We need the moulding that carries the three pins of a C14 inlet and shrouds them. Take the floor where the supply connector stops as datum, centred, earth side up.

The opening is 24.0 to 24.5 x 16.0 to 16.5 mm and 16.0 to 17.2 deep, with the two upper corners bevelled about 4.7 mm. The outside may be 29 x 21 at most. The flat pins, 4 mm high and 2 thick, stand at (±7, -2) and (0, +2). Each has a shoulder 5.4 mm high, from 1 to 3 mm behind the floor, and a tail that runs out at the back to copper bars starting 7.85 mm behind the floor. From 5.8 mm behind the floor the tail's upper edge steps up to 3.6 mm above the pin's axis. The line pin, on the left seen from the mouth, is turned over, so its tail steps down instead.

Behind the shroud a soft grip, 25.4 x 17.6 mm outside, is moulded on, and a plastic core fills in behind. The connector may pull with 50 N in all. Pins reach 70 C; dry rooms. 100,000 a year.

Pins at 70 C and a gauged opening call for a stiff resin: PBT-GF30 V0, moulded round the pins so that their shoulders lock in.

The core needs 0.5 degrees of draft, and the tolerance has room for it. The opening is 24.4 x 16.4 mm behind its rounded rim and 24.1 x 16.1 at the floor, 17 mm down. Outside, the shroud is 28.9 x 20 at its rear, which gives walls of 1.6 to 2.4 mm.

The grip needs something to hold. Behind the 3 mm floor comes a neck of 18.4 x 11.4 mm, 1.8 long, then a head of 22 x 14.4, 2 long. The head's lip has nearly 100 mm², so 50 N loads the soft plastic with about 0.5 MPa. The head still leaves the grip a skin of about 1.6 mm.

Two pockets, 4.5 mm deep, core out the block between the pins, and the core's plastic fills them.

The part in CadQuery (millimetres):

```python
"""Pin carrier."""

import cadquery as cq

DRAFT = 0.5
POLE_PITCH, EARTH_OFFSET = 14, 4
LINE, NEUTRAL, EARTH = (POLE_PITCH / 2, -EARTH_OFFSET / 2), (-POLE_PITCH / 2, -EARTH_OFFSET / 2), (0, EARTH_OFFSET / 2)
BETWEEN_POLES = ((POLE_PITCH / 4, 0), (-POLE_PITCH / 4, 0))
SHROUD, SHROUD_L = (28.9, 20, 5.8, 3, 3.5), 20
RECESS, RECESS_DEPTH = (24.4, 16.4, 4.7, 1.5, 2), 17
RIM_R = 0.4
PIN_W, PIN_T = 4, 2
CARRIER_NECK, CARRIER_NECK_L = (18.4, 11.4, 1.5), 1.8  # width, height, radius
CARRIER_HEAD, CARRIER_HEAD_L = (22, 14.4, 3.5), 2
CARRIER_POCKET, CARRIER_POCKET_DEPTH = (2.4, 8.4, 1), 4.5
PIN_SHOULDER_W, PIN_SHOULDER_L, PIN_SHOULDER_SUNK, PIN_TAIL_SUNK = 5.4, 2, 1, 1
CARRIER_L = SHROUD_L - RECESS_DEPTH + CARRIER_NECK_L + CARRIER_HEAD_L  # from the shroud's floor
TANG_PROUD, TAIL_R = 0.6, 0.3
BAR_T = 1
TAIL_TOP = PIN_W / 2 + BAR_T + TANG_PROUD
POCKET_DRAFT = 1


def keyed(w, h, bevel, r, r_below):
    """The IEC 60320 outline, with two bevelled corners on the earth side."""
    corners = [
        (w / 2, -h / 2),
        (w / 2, h / 2 - bevel),
        (w / 2 - bevel, h / 2),
        (-w / 2 + bevel, h / 2),
        (-w / 2, h / 2 - bevel),
        (-w / 2, -h / 2),
    ]
    return (
        cq.Sketch()
        .polygon(corners + corners[:1])
        .vertices("not <Y")
        .fillet(r)
        .reset()
        .vertices("<Y")
        .fillet(r_below)
    )


def rounded_rect(w, h, r, at=((0, 0),)):
    return cq.Sketch().push(at).rect(w, h).reset().vertices().fillet(r)


def carrier_outside():
    """Shroud, neck and head, with the shroud's floor at x = 0."""
    rear = SHROUD_L - RECESS_DEPTH
    shroud = cq.Workplane("YZ", origin=(rear, 0, 0)).placeSketch(keyed(*SHROUD)).extrude(-SHROUD_L, taper=DRAFT)
    recess = (
        cq.Workplane("YZ", origin=(-RECESS_DEPTH, 0, 0))
        .placeSketch(keyed(*RECESS))
        .extrude(RECESS_DEPTH, taper=DRAFT)
    )
    neck = cq.Workplane("YZ", origin=(rear, 0, 0)).placeSketch(rounded_rect(*CARRIER_NECK)).extrude(CARRIER_NECK_L)
    head = (
        cq.Workplane("YZ", origin=(rear + CARRIER_NECK_L, 0, 0))
        .placeSketch(rounded_rect(*CARRIER_HEAD))
        .extrude(CARRIER_HEAD_L, taper=DRAFT)
    )
    return shroud.cut(recess).faces("<X").edges().fillet(RIM_R).union(neck).union(head)


def carrier_pockets():
    """Between the pins; the plastic core behind the carrier fills them."""
    return (
        cq.Workplane("YZ", origin=(CARRIER_L, 0, 0))
        .placeSketch(rounded_rect(*CARRIER_POCKET, at=BETWEEN_POLES))
        .extrude(-CARRIER_POCKET_DEPTH, taper=POCKET_DRAFT)
    )


def pin_seat():
    """The room for a pin through the carrier: blade, shoulder and tang, with the tang toward +z."""
    blade = cq.Workplane("XY").box(2 * CARRIER_L, PIN_T, PIN_W).translate((CARRIER_L / 2, 0, 0))
    shoulder = (
        cq.Workplane("XY")
        .box(PIN_SHOULDER_L, PIN_T, PIN_SHOULDER_W)
        .edges("|Y")
        .fillet(TAIL_R)
        .translate((PIN_SHOULDER_SUNK + PIN_SHOULDER_L / 2, 0, 0))
    )
    tang = (
        cq.Workplane("XY")
        .box(2 * PIN_TAIL_SUNK, PIN_T, TAIL_TOP, centered=(True, True, False))
        .edges("|Y and <X and >Z")
        .fillet(TAIL_R)
        .translate((CARRIER_L, 0, 0))
    )
    return blade.union(shoulder).union(tang)


def make_pin_carrier():
    seat = pin_seat()
    # The line's pin is turned over, with its tang down.
    return (
        carrier_outside()
        .cut(carrier_pockets())
        .cut(seat.rotate((0, 0, 0), (1, 0, 0), 180).translate((0, *LINE)))
        .cut(seat.translate((0, *NEUTRAL)))
        .cut(seat.translate((0, *EARTH)))
    )


result = make_pin_carrier()
```
